- Datum: the face of a motor's connector pad, and the contact's own axis standing on it.
- Job: bring one motor phase from a cable plug down to a circuit board that stands upright inside the motor.
- Plug: takes 1 mm round contacts from above. The earth contact beside this one reaches 5.7 mm above the datum and must meet at least 1 mm earlier.
- Socket: a plastic floor, from 1.2 mm below the datum to 0.8 mm above it, is moulded round the contact. The rim is at 6 mm.
- Board: 1.2 mm hole, 2.7 mm below the datum. Its faces are 6.8 and 7.8 mm to the side of the axis.
- Current: 0.9 A continuous, 3.2 A peak, 200 V class.
- Three in each motor, 300,000 a year.

The contact has to turn through a right angle between plug and board. One piece of 1 mm wire does that without a joint, and fits both the plug and the board's hole as it is. I bend it from brass C260 and plate it with gold for the contact. At 3.2 A the wire carries 4.1 A/mm², and only at peaks.

The bend has a 1.5 mm radius on its centre line and starts 1.2 mm below the datum, right at the underside of the socket's floor. So the mould closes round a straight wire.

The top stands at 4.6 mm. That is 1.1 mm below the earth contact, and still leaves 3.8 mm above the floor for the plug. The other leg reaches 8.2 mm, 0.4 mm past the board, for the solder. Both ends have a 0.2 mm chamfer to lead them in.

CAD program (build123d, mm):

```python
"""Power pin."""

from build123d import *

BODY_END = 33
PAD_L = 18
PAD_AT = BODY_END - PAD_L / 2
SHEET, SHEETS, STACK_AT = 0.35, 46, 10
STACK = SHEET * SHEETS
STACK_END = STACK_AT + STACK
BOARD_STANDOFF = 4.7
RING_BOARD_T = 1
RING_BOARD_AT = STACK_END + BOARD_STANDOFF
RING_BOARD_BACK = RING_BOARD_AT + RING_BOARD_T
SOLDER_TIP = 0.4
POWER_SUNK = 1.2
POWER_PIN_D = 1
POWER_PIN_BEND = 1.5
POWER_PIN_TIP = 0.2
POWER_PIN_TOP = 4.6
POWER_PIN_DROP = POWER_SUNK + POWER_PIN_BEND
POWER_PIN_REACH = RING_BOARD_BACK + SOLDER_TIP - PAD_AT


def level(z):
    return Plane.XY.offset(z)


top = POWER_PIN_TOP

with BuildPart() as pin:
    with BuildLine(Plane.YZ):
        FilletPolyline((0, top), (0, -POWER_PIN_DROP), (-POWER_PIN_REACH, -POWER_PIN_DROP), radius=POWER_PIN_BEND)
    with BuildSketch(level(top)):
        Circle(POWER_PIN_D / 2)
    sweep()
    chamfer(pin.faces().filter_by(GeomType.PLANE).edges(), POWER_PIN_TIP)

result = pin.part
```
